A crew member pushes this pin in by hand to lock a ship's launch frame for passage.

- Datum: the middle plane of the joint, on the pin's axis.
- Fixed posts: two 25 mm steel plates, from 182 to 207 mm either side of the datum, with 71 mm holes.
- Moving frame: two 15 mm plates between them, from 120 to 135 mm either side, with 72 mm holes.
- Retention: two M12 threads in the outboard post plate, 50 mm either side of the axis.
- Load: 240 kN across the pin, shared by the two frame plates.
- When not in use it sits in a second pair of post holes. An inductive switch with 8 mm range must see it there; the switch's face is 39 mm from the axis.
- Salt spray; it must still slide after months at sea.
- Yearly need: four.

Bending decides the steel. Each frame plate pushes with 120 kN, and its middle is 67 mm from the middle of the post plate: 8.0 kNm on a 69.9 mm shank gives 240 MPa. Quenched and tempered 42CrMo4 yields at about 550 MPa in the thick bar that the head needs. Chrome keeps the shank sliding in salt spray.

The shank is 424 mm long. It crosses both posts, 414 mm over their outer faces, and stands 10 mm proud. Its last 4 mm taper by 2 mm a side to find the holes, and that taper lies wholly outside the far plate.

At 69.9 mm it has about 1 mm of play in the posts and passes the switch with a 4 mm gap.

The 130 × 15 mm head stops it at the outboard post. Two 13.5 mm holes take the M12 screws. It is turned in two set-ups, then drilled and tapped.

A plain head would give no hold for getting the pin out again: it lies flat on the post, and the pin weighs 14 kg. So the head has two M12 threads right through it, 50 mm from the axis and at 90° to the screw holes. The two retaining screws, 35 mm long, are turned into them, press on the post and push the head 20 mm off it, which frees the pin and makes room for fingers. Between uses the two threads are kept full of grease, as they stand open to the salt spray.

The part in CadQuery (millimetres):

```python
"""Stow pin. z = 0 is the outer face of the outboard post, 207 mm from the joint's middle plane, and +z points outboard."""

import cadquery as cq

PIN_PLAY = 0.1
PIN_HEAD_H = 15
BOSS_L = 40
HUB_L = 330
BUSH_LIP = 6
FORK = HUB_L / 2 + BUSH_LIP + 1  # together with BOSS_L, half the shank's length
CLEAR = {3: 3.4, 4: 4.5, 6: 6.6, 8: 9, 10: 11, 12: 13.5, 16: 17.5, 20: 22, 30: 33}
STOW_PIN = 70
STOW_HEAD = 130


def headed_pin(d, length, head, head_h):
    """The head stands on z = 0; the shank points to -z and ends in a lead-in."""
    r = (d - PIN_PLAY) / 2
    return (
        cq.Workplane("XZ")
        .polyline([
            (0, -length),
            (r - 2, -length),
            (r, 4 - length),
            (r, 0),
            (head / 2, 0),
            (head / 2, head_h - 2),
            (head / 2 - 2, head_h),
            (0, head_h),
        ])
        .close()
        .revolve(360, (0, 0), (0, 1))
    )


STOW_SCREWS = [(-50, 0), (50, 0)]
STOW_JACKS = [(0, -50), (0, 50)]  # M12 threads, in which the same screws push the head off the post

result = (
    headed_pin(STOW_PIN, 2 * (FORK + BOSS_L), STOW_HEAD, PIN_HEAD_H)
    .faces(">Z").workplane(origin=(0, 0, 0))
    .pushPoints(STOW_SCREWS).hole(CLEAR[12])
    .faces(">Z").workplane(origin=(0, 0, 0))
    .pushPoints(STOW_JACKS).hole(12)
)
```
